A robot arm's foot and its pedestal have different bolt patterns, and this part joins the two. From the common centre, the robot's foot is 268 mm wide and takes four M12 bolts from above at x, y = ±112 mm. They reach 18 mm below the foot. The pedestal sends four M12 bolts up from below, at 100 mm from the centre on the x and y axes.

The arm can tip its foot with about 700 N m and twist it with 280 N m. The tipping comes from the shoulder drive, which gives up to 280 N m, and from the thrust of the swinging arm on the shoulder axis, 440 mm above the foot. The footprint may not exceed 330 mm square. The part stays in a clean cell that is wiped daily and treated with hydrogen peroxide vapour. 200 a year.

Both sets of bolts need threads in the same part, and they miss each other in plan, so one flat plate does the job. I mill it from 6061-T6 tooling plate; nothing in the shape calls for a casting.

The thickness is 20 mm. The robot's bolts then have their full 18 mm of thread, 1.5 times their diameter, which suits aluminium. For the tipping I take the arm folded, with its thrust 0.3 m from the shoulder axis: 280 / 0.3 = 930 N, which adds 930 x 0.44 = 410 N m at the foot to the drive's 280, about 700 in all. If one pedestal bolt holds that against the opposite one, it pulls 700 / 0.2 = 3.5 kN, still little for M12.

At 296 mm square the plate stands 14 mm out from the foot on its wide sides and keeps 30 mm of metal from the corner threads to the edge. All eight threads go right through. The robot's foot covers the pedestal's four, so choose those bolts to reach 18 mm into the plate: past 20 mm they would lift the foot. The corners have 4 mm radii and both rims are broken by 0.5 mm, so wipes don't snag. It is painted black against the vapour.

CAD program (CadQuery, mm):

```python
"""Mounting plate."""

import cadquery as cq

EDGE_BREAK = 0.5  # on the milled edges that a glove or a wipe meets
ANCHORS = [(112, 112), (-112, 112), (112, -112), (-112, -112)]
MOUNT, MOUNT_THICK = 296, 20
MOUNT_THREADS = ANCHORS + [(100, 0), (0, 100), (-100, 0), (0, -100)]  # four for the robot; four for bolts from the pedestal

plate = (
    cq.Workplane("XY")
    .rect(MOUNT, MOUNT)
    .extrude(-MOUNT_THICK)
    .edges("|Z")
    .fillet(4)
    .faces("<Z or >Z")
    .edges()
    .chamfer(EDGE_BREAK)
    .faces(">Z")
    .workplane(origin=(0, 0, 0))
    .pushPoints(MOUNT_THREADS)
    .hole(12)
)

result = plate
```
